Fitters and operators use this plate at the rear of a factory robot. It carries an emergency stop with a 40 mm head, a power switch, a brake release key and a charge socket, all of the 22 mm type and 36 deep. It also carries two docking contacts, whose places the dock fixes at x = ±40, 82 mm above the floor. Each contact sits on an insulating block with screws 22 either side of its middle, and a live 48 V collar 14 in diameter stands behind it.

The plate closes a recess 224 wide, from 45 to 190 above the floor, against sheet lips between x = ±92 and ±112. Behind it, a relay and its plugs reach up to 91, and a shelf between x = ±26 begins at 155. Yearly need: 300.

What lies behind the plate decides where things go. The switches are 36 deep, so they must pass above the relay at 91, and in the middle also below the shelf at 155. The stop button therefore sits at the centre, 133 up. The key switch and the charge socket are 48 to either side, about 14 clear of its head, so a hand finds the red button first. The power switch goes above the socket at 168, beside the shelf.

The plate is 2 mm 5052, laser-cut to 219 x 145, with 2.5 of play at each side of the recess. Four M4 screws at x = ±100 reach the lips, and with those out the whole panel comes away. The 22 mm switches get their standard 22.3 holes.

Around each live collar I cut a 22 mm hole. That leaves 4 mm of air to the aluminium.

The part in CadQuery (millimetres):

```python
"""Service panel. Drawn flat as seen from inside the robot, y up from the floor"""

import cadquery as cq

SIDES = (1, -1)  # right (+x), then left
ENDS = (-1, 1)  # the two screws of a contact's block, along x
SKIRT_LOW = 45
HOOD_TOP = 190
SHEET = 2
RECESS_X = 112
PANEL_SCREWS = [(s * (RECESS_X - 12), z) for s in SIDES for z in (65, 170)]
PANEL_PARTS = {"stop": (0, 133), "power": (-48, 168), "socket": (-48, 133), "release": (48, 133)}
PANEL_HOLE = 22.3  # IEC 60947-5-1 hole for 22 mm switches
DOCK_X, DOCK_Z, DOCK_SCREW_X = 40, 82, 22  # docking contacts
SLEEVE_COLLAR = (14, 8)
SLEEVE_AIR = 4
CLEAR = {3: 3.4, 4: 4.5, 5: 5.5, 6: 6.6, 8: 9, 10: 11}

panel = (
    cq.Workplane("XY")
    .moveTo(0, (SKIRT_LOW + HOOD_TOP) / 2)
    .rect(2 * RECESS_X - 5, HOOD_TOP - SKIRT_LOW)
    .extrude(SHEET)
    .edges("|Z")
    .fillet(3)
    .faces(">Z")
    .workplane(origin=(0, 0, 0))
    .pushPoints(PANEL_SCREWS + [(s * DOCK_X + e * DOCK_SCREW_X, DOCK_Z) for s in SIDES for e in ENDS])
    .hole(CLEAR[4])
    .pushPoints(list(PANEL_PARTS.values()))
    .hole(PANEL_HOLE)
    .pushPoints([(s * DOCK_X, DOCK_Z) for s in SIDES])
    .hole(SLEEVE_COLLAR[0] + 2 * SLEEVE_AIR)
)

result = panel
```
